Two loose pillows lie on a garden swing's bench, and each needs a skin round a bought fibre insert. This is half of that skin. The insert is 410 mm wide, 270 mm high and 110 mm thick, fullest in the middle and thinning to nothing at its edges. Two halves are sewn together round it, with a seam that takes 6 mm of cloth. The skin is leaned on, sat against and left in the sun. Four halves go into each swing, which makes 120,000 a year.

The insert is the same on both faces, so one panel serves as front and back, and one pattern cuts both. The panel is polyester cloth 0.5 mm thick.

The panel is cut flat, and the filling domes it. The program draws it as it lies round the insert: 410 x 270 mm at the edge, 55 mm high in the middle and falling away to the corners. Over the middle of this dome the cloth measures about 440 mm along the width and 310 mm along the height. The edge therefore puckers by some 30 and 40 mm as the pillow is filled, as it does on any pillow sewn from two flat pieces.

A flat border of 6 mm runs all round for the seam, which makes the panel 422 x 282 mm as drawn, round its filling. The flat piece is cut to 452 x 322 mm, which is the length over the dome and the same border. The border lies in the plane where the halves meet, so two flat pieces can be laid edge to edge and sewn in one straight-sided run.

CAD program (FreeCAD, mm):

```python
"""Pillow panel."""

import FreeCAD as App
import Part
from FreeCAD import Vector

CLOTH = 0.5
SEAM = 6
PILLOW_W = 410
PILLOW_H = 270
PILLOW_T = 110


def pillow_form():
    """Half a pillow: one patch that is fullest in the middle and runs out at the corners."""
    rows = [(t * (5 - t**2) / 4, 1 - (t**2 + t**4) / 2) for t in (k / 6 for k in range(-6, 7))]
    surface = Part.BSplineSurface()
    surface.approximate(
        Points=[
            [Vector(u * PILLOW_W / 2, v * PILLOW_H / 2, a * b * PILLOW_T / 2) for v, b in rows]
            for u, a in rows
        ],
        DegMin=1,
        DegMax=3,
        Continuity=2,
        Tolerance=0.01,
        ParamType="ChordLength",
    )
    return surface.toShape()


skin = pillow_form()
rim = Part.makePlane(
    PILLOW_W + 2 * SEAM,
    PILLOW_H + 2 * SEAM,
    Vector(-PILLOW_W / 2 - SEAM, -PILLOW_H / 2 - SEAM, 0),
).OuterWire
seam = Part.makeFace([rim, skin.OuterWire], "Part::FaceMakerBullseye")

thickness = Vector(0, 0, CLOTH)
inside = [skin, seam]
outside = [face.translated(thickness) for face in inside]
edges = rim.extrude(thickness).Faces

panel = Part.makeCompound(inside + outside + edges)
panel.sewShape()

result = Part.Solid(panel.Shells[0])
Part.show(result)
```
